The chamber door of our furnace swings on two upright hinges, and this is the fixed half of each. Datum: the hinge axis, in the plane where door and chamber meet; x points toward the chamber, y behind that plane.

The chamber's flange is stainless 304. Its edge lies at x 26 and runs from y 0 to y 25. The hinge pin has a shank of 12.04 mm, 40 mm long, which must sit fast. A 30 mm thrust washer lies on top and carries the door's half.

The door weighs about 100 kg with its water. Its centre is 340 mm from the axis, and the hinges are 590 mm apart. Either hinge may carry all the weight. The door opens 90° by hand. We need 40 a year.

The door's moment is 1,000 N x 340 mm; over 590 mm it pulls each hinge sideways with about 580 N. I mill the knuckle from 304 flat bar, so it can be welded to the flange without a change of metal.

The eye is 32 mm across and 40 mm high, which supports the washer and the whole shank. The 12 mm bore is reamed, and the pin is pressed in. Two straight flanks run from the eye to a root 19 mm wide, from y 1 to y 20, leaving room for weld on the flange's edge.

With the door open, the side pull bends the root: 580 x 26 / (40 x 19² / 6) = 6 MPa. The full weight adds 1,000 x 26 / (19 x 40² / 6) = 5 MPa. Both are low for 304, so the size follows from pin and weld, not from strength.

The model, in build123d:

```python
"""Body knuckle."""

from math import acos, atan2, cos, degrees, hypot, radians, sin
from build123d import *

RIGHT = Vector(1, 0, 0)
UP = Vector(0, 0, 1)
ORIGIN, BOTH = (0, 0, 0), (-1, 1)


def polar(r, angle):
    return r * cos(radians(angle)), r * sin(radians(angle))


DOOR_FLANGE_T = 20
FLANGE_W = 600
HINGE_X = -326
KNUCKLE_D = 32
KNUCKLE_H = 40
HINGE_SHANK = 12
STANDING = (Align.CENTER, Align.CENTER, Align.MIN)
CUT = Mode.SUBTRACT


def on(point, along=UP, across=None):
    """A place whose z points along, and whose x points across."""
    along = Vector(along).normalized()
    return Location(Plane(point, x_dir=across or (UP.cross(along) if abs(along.Z) < 0.999 else RIGHT), z_dir=along))


def boss(d, length, points=(ORIGIN,), along=UP, mode=Mode.ADD):
    with Locations(*[on(p, along) for p in points]):
        Cylinder(d / 2, length, align=STANDING, mode=mode)


def drill(d, depth, points=(ORIGIN,), along=UP):
    boss(d, depth, points, along, CUT)


side = 1
bore = HINGE_SHANK

r, x = KNUCKLE_D / 2, -FLANGE_W / 2 - HINGE_X
root = [(x, side * y) for y in (1, DOOR_FLANGE_T)]
near, far = (polar(r, degrees(atan2(y, x) + turn * side * acos(r / hypot(x, y)))) for (x, y), turn in zip(root, BOTH))
with BuildPart() as eye:
    with BuildSketch():
        with BuildLine():
            Polyline(near, *root, far)
            ThreePointArc(far, (-r, 0), near)
        make_face()
    extrude(amount=KNUCKLE_H, dir=UP)
    drill(bore, KNUCKLE_H)

result = eye.part
```
